Each drive wheel of an indoor robot hangs on an arm that lets it follow the floor. The arm joins the gearmotor to a pivot ahead of it.

Measured from the wheel's axis, forward and up, on the gearbox's outer face:

- Gearbox: a 55 mm pilot, 3 mm high, and four M6 threads on a 56 mm square, both centred on the axis.
- Pivot: a steel bearing tube of 25 mm outside diameter at (167, 5.5), flush with the arm's inner face and to be welded in on the outer side only, because a fixed lug stands 1.4 mm inboard of that face.
- Spring seat: an 8 mm plate, 36 mm wide, welded to the outer face at 97 forward, from 6 to 14 up. The spring presses down on it with 600 N, 39 mm outboard.
- The turning wheel hub starts 11 mm outboard of the gearbox face.
- Wheel load 300 N, 37.5 mm outboard; side force 155 N at the floor, 62.5 mm below the axis; 20 N m peak drive torque.
- Swing ±6.9°. Make 600 a year.

Side force governs, because it bends the arm across its thin direction. Just before the pivot tube the moment is 155 N × 154.5 mm = 24 N m. A section 40 mm high and 8 mm thick has 427 mm³, so it sees 56 MPa, against 235 MPa for S235. Spring, wheel and floor also twist it, by up to 600 × 35 − 300 × 33.5 + 155 × 62.5 = 21 N m, which adds 28 MPa of shear. The plate also leaves 3 mm to the turning hub.

All interfaces lie in one plane, so the arm is a flat laser-cut plate. A 78 mm square pad carries the gearbox and leaves 7.7 mm of metal outside the screw holes. A 40 mm beam with a round end runs from there to the pivot, and 4 mm radii ease the inner corners.

The holes are cut at 55.3 mm for the pilot, 6.6 mm for the M6 screws and 25.3 mm for the bearing tube, which is welded in.

CAD program (FreeCAD, mm):

```python
"""Swing arm. Drawn about the wheel's axis, X forward and Y up; z = 0 is the middle of the plate, 4 mm outboard of the gearbox's face."""

import FreeCAD as App
import Part
from FreeCAD import Vector

WHEEL_D = 125
AXLE_X = -37
AXLE_Z = WHEEL_D / 2
GEAR_PILOT = 55
GEAR_SCREWS = 56
PIVOT_X = 130
PIVOT_Z = 68
BOSS_D = 25
ARM_T = 8
ARM_PAD = 78
ARM_BEAM = 40


def grid(pitch, about=(0, 0)):
    return [(about[0] + a * pitch[0] / 2, about[1] + b * pitch[1] / 2) for a in (1, -1) for b in (1, -1)]


def rods(d, start, end, points=((0, 0),)):
    """Cylinders along Z, from start to end."""
    return [Part.makeCylinder(d / 2, end - start, Vector(x, y, start)) for x, y in points]


pivot = (PIVOT_X - AXLE_X, PIVOT_Z - AXLE_Z)

pad = Part.makeBox(ARM_PAD, ARM_PAD, ARM_T, Vector(-ARM_PAD / 2, -ARM_PAD / 2, -ARM_T / 2))
pad = pad.makeFillet(10, [e for e in pad.Edges if abs(e.CenterOfMass.z) < 0.01])

# Beam from the wheel's axis to a round end about the pivot
near = Vector(0, 0, -ARM_T / 2)
far = Vector(pivot[0], pivot[1], -ARM_T / 2)
along = (far - near).normalize() * (ARM_BEAM / 2)
side = Vector(-along.y, along.x, 0)
beam = Part.Wire([
    Part.LineSegment(near - side, far - side).toShape(),
    Part.Arc(far - side, far + along, far + side).toShape(),
    Part.LineSegment(far + side, near + side).toShape(),
    Part.LineSegment(near + side, near - side).toShape(),
])
beam = Part.Face(beam).extrude(Vector(0, 0, ARM_T))

arm = pad.fuse(beam).removeSplitter()

# Upright edges where the beam meets the pad
corners = [
    e for e in arm.Edges
    if abs(e.CenterOfMass.z) < 0.01
    and abs(e.CenterOfMass.x - ARM_PAD / 2) < 0.01
    and abs(e.CenterOfMass.y) < ARM_PAD / 2 - 11
]
arm = arm.makeFillet(4, corners)

holes = rods(GEAR_PILOT + 0.3, -ARM_T, ARM_T)
holes += rods(6.6, -ARM_T, ARM_T, grid((GEAR_SCREWS,) * 2))
holes += rods(BOSS_D + 0.3, -ARM_T, ARM_T, [pivot])

result = arm.cut(holes)
Part.show(result)
```
